- Hollow shaft between motor and 100:1 gear in a robot joint; 400 a year, two per robot.
- z = 0 at the joint's mounting face, + toward the gear; mm.
- Bearings, 25 × 32 × 4: z −2 to 2 and −37.5 to −33.5.
- Rotor, bore 25: z −32 to −4, with a 2 × 2 × 10 key. A 1.5 spacer separates it from the rear bearing.
- Seal lip on 24 diameter: z 3 to 6.
- Gear input, 22 D-bore: z 8.5 to 15.5.
- Brake disc and encoder hub, 24 D-bore: z −52.2 to −38. The encoder seats on the shaft's end.
- A 13 tube passes through. Its 12 × 18 × 4 bearing sits in the shaft's rear end.
- Peak 1.43 Nm, 3,000 rpm, warm, grease on the gear side.

Everything has to slide on from one end or the other, so the diameters fall away from a collar at z −4 to −2. Rotor, spacer and rear bearing come from behind; the front bearing comes from the gear's end.

That bearing must not scratch the seal's track. The track is 24 mm, half a millimetre clear all round inside the 25 mm ring. A short cone then leads the ring on to its seat, and another leads the seal's lip over the step from the 22 mm nose.

The shaft is turned from 6061-T6, light for a part that spins 100 times faster than the joint. Hard anodising gives the seal a surface it will not wear through. A coat 0.05 mm thick adds about 0.05 mm to a diameter, and the 25 mm bearing seats are only 0.012 mm over size. So the track is turned to 23.95 mm before coating, and all else is masked.

The bore is 16 mm, 1.5 mm clear of the tube all round, and opens to 18 mm for the tube's bearing. At the two flats, 0.7 mm deep, 2.3 mm of wall is left.

At 1.43 Nm the key pushes with 114 N, about 12 MPa on the side of its slot.

CAD program (CadQuery, mm):

```python
"""Motor shaft size 20."""

import math
import cadquery as cq

LEAD = 0.3
PRESS = 0.04
GAP = 0.5
SEAT_FIT = 0.012  # m5 journals and N7 seats hold the bearing rings that turn, and C3 clearance leaves room for that; the others slide, in H7 seats or on g6 journals
BOARD_SPACER = 7

PLATE_SPIGOT = 2
STATOR_Z = -4
WAVE_Z = 8.5
BEARING_W = 4
SPACER_L = 1.5
SHIELD_T = 0.8
FLAT = 0.7
KEY = (2, 2, 10)
BEARING_LEAD, SEAL_LEAD = 0.9, 1.5  # lengths of the cones that lead the front bearing and the seal's lip on to a motor shaft
DISC_LIP = 0.8
RING_H = 2

# z = 0 is the joint's seat in the link, +z is toward the output
wave_h = 7
stator_l = 28
shaft_d = 25
tube_bearing_d = 18
brake_h = 11

journal_d = shaft_d - 1  # under seal, brake disc and code disc
nose_d = shaft_d - 3  # under the wave generator
wave_top = WAVE_Z + wave_h
wall_z = STATOR_Z - stator_l - SPACER_L
back = wall_z - BEARING_W - 1
shield_z = back - brake_h - SHIELD_T
board_z = shield_z - BOARD_SPACER
magnet_z = board_z + 1.8
shaft_end = magnet_z + RING_H + GAP + DISC_LIP


def eased(section, *corners, by=LEAD):
    """The section with the corners of these numbers chamfered."""
    out = []
    for k, c in enumerate(section):
        if k in corners:
            for other in (section[k - 1], section[(k + 1) % len(section)]):
                share = by / math.dist(c, other)
                out.append((c[0] + (other[0] - c[0]) * share, c[1] + (other[1] - c[1]) * share))
        else:
            out.append(c)
    return out


# The gear's end steps down twice, so that the front bearing passes the seal's track without touching it, and the seal's lip the flat.
# Plain inside where the wave generator is pressed on; one bearing at its rear end steadies the output shaft.
r, end = (shaft_d + SEAT_FIT) / 2, journal_d / 2
seat, way = (tube_bearing_d - SEAT_FIT) / 2, tube_bearing_d / 2 - 1
step, front, nose = wall_z - BEARING_W - 0.5, BEARING_W - PLATE_SPIGOT, (nose_d + PRESS) / 2

section = eased(
    [
        (seat, shaft_end), (end, shaft_end), (end, step), (r, step),
        (r, STATOR_Z), (r + 1, STATOR_Z), (r + 1, -PLATE_SPIGOT), (r, -PLATE_SPIGOT),
        (r, front), (end, front + BEARING_LEAD), (end, WAVE_Z - SEAL_LEAD), (end - 0.5, WAVE_Z),
        (nose, WAVE_Z), (nose, wave_top), (way, wave_top),
        (way, shaft_end + BEARING_W), (seat, shaft_end + BEARING_W),
    ],
    0, 1, 3, 13, 14,
)
shaft = cq.Workplane("XZ").polyline(section).close().revolve(360, (0, 0, 0), (0, 1, 0))

# The key's underside lies on this plane
keyway = (
    cq.Workplane("YZ", origin=((shaft_d - 2.4) / 2, 0, STATOR_Z - stator_l / 2))
    .slot2D(KEY[2], KEY[0], 90)
    .extrude(KEY[1])
)
shaft = shaft.cut(keyway)

# The diameter that each flat is milled on, and its ends
for d, low, high in [(nose_d, WAVE_Z, wave_top), (journal_d, shaft_end, step)]:
    flat = (
        cq.Workplane("XY", origin=(d / 2 - FLAT, 0, low))
        .box(shaft_d - (d / 2 - FLAT), 20, high - low, centered=(False, True, False))
    )
    shaft = shaft.cut(flat)

result = shaft
```
